A drone's plug-in arm sits in a sleeve, and this piece holds the sleeve's inner end between the hub's two plates.

The plates' inner faces are 48 mm apart; z = 0 on the lower one, y = 0 on the arm's centre line. The sleeve's end is 32.8 mm in diameter. Its axis crosses the piece's middle plane at z = 19.45 and rises outward by 6°. It will be bonded in, with 0.1 mm of glue all round. Both plates have screw holes of 3.4 mm at y = 25.5 and holes of 4.05 mm for hollow dowels, 4 × 3.1 mm and at least 4.5 long, at y = -25.5, with an M3 screw through each dowel. Battery bays stand 31 mm to either side. Leads of up to 2.8 mm pass on both sides at y = ±27, z = 22.

At full thrust the sleeve presses down with 565 N, and each plate pulls along the arm with about 510 N at its dowel. In a hard landing the lower screws may together pull down with 613 N. 300 a year, outdoors.

The bore must hold a sleeve at 6° while both plates pull on the edges, so I mill the piece from 6061-T6, 8 mm thick, and anodise it. The profile is cut from both sides. The 33.0 mm bore follows with the block tilted, and leaves the 0.1 mm bond line.

Each edge has two M3 threads at y = ±25.5. Those at -25.5 start with a reamed seat, 2.7 mm deep, for the dowel, which leaves at least 1.8 mm of it standing out. About 2 mm of metal remains on either side of the seat.

The leads pass through side recesses 20 mm high, which reach in to y = ±23.5. They leave 7 mm to the bore and 2 mm to the ends of the screw holes. A 40 × 7 mm slot above the bore saves weight. Under the bore only about 2.4 mm remains, but that strip lies on the lower plate, which takes the sleeve's downward push.

CAD program (CadQuery, mm):

```python
"""Inner bulkhead."""

import math
import cadquery as cq

DIHEDRAL, AXIS_Z = 6, 6
GLUE = 0.1  # bond line
PRESS = 0.03  # of a dowel in its reamed hole
TAP_DRILL = {2.5: 2.05, 3: 2.5, 4: 3.3, 5: 4.2, 8: 7}
FRAME_H = 48
SCREW_Y = 25.5
INNER_R = 128
BULKHEAD_HALF = 30.8
INNER_T = 8
SCALLOP_Y, SCALLOP_H = 23.5, 20  # cable way
FRAME_THREAD, FRAME_DRILL = 9.5, 12
DOWEL_D = 4
DOWEL_SEAT = 2.7
INNER_DOWEL_Y = -SCREW_Y
SLEEVE_TAIL_D = 32.8


def tan(angle):
    return math.tan(math.radians(angle))


def axis_height(r):
    return AXIS_Z + r * tan(DIHEDRAL)


def posts(places, d, z0, z1):
    return (
        cq.Workplane("XY", origin=(0, 0, z0))
        .pushPoints(places)
        .circle(d / 2)
        .extrude(z1 - z0)
    )


def frame_threads(body, dowel_y):
    """Two M3 in a bulkhead's top edge and two in its bottom edge; one of each pair has a dowel's seat."""
    places = [(0, -SCREW_Y), (0, SCREW_Y)]
    for d, depth in ((3, FRAME_THREAD), (TAP_DRILL[3], FRAME_DRILL)):
        body = body.cut(posts(places, d, 0, depth))
        body = body.cut(posts(places, d, FRAME_H - depth, FRAME_H))
    for z in (0, FRAME_H - DOWEL_SEAT):
        body = body.cut(posts([(0, dowel_y)], DOWEL_D - PRESS, z, z + DOWEL_SEAT))
    return body


def on_arm_axis(r):
    return cq.Plane(
        origin=(0, 0, axis_height(r)), xDir=(0, 1, 0), normal=(1, 0, tan(DIHEDRAL))
    )


scallops = (
    cq.Workplane("YZ", origin=(0, 0, FRAME_H / 2))
    .rarray(2 * SCALLOP_Y + 20, 1, 2, 1)
    .rect(20, SCALLOP_H)
    .extrude(INNER_T / 2, both=True)
    .edges("|X")
    .fillet(4)
)
lightening = (
    cq.Workplane("YZ", origin=(0, 0, FRAME_H - 6))
    .slot2D(40, 7)
    .extrude(INNER_T / 2, both=True)
)
sleeve = (
    cq.Workplane(on_arm_axis(INNER_R))
    .circle(SLEEVE_TAIL_D / 2 + GLUE)
    .extrude(3 * INNER_T / 2, both=True)
)

part = (
    cq.Workplane("XY")
    .box(INNER_T, 2 * BULKHEAD_HALF, FRAME_H, centered=(True, True, False))
    .cut(scallops)
    .cut(lightening)
    .cut(sleeve)
)

result = frame_threads(part, INNER_DOWEL_Y)
```
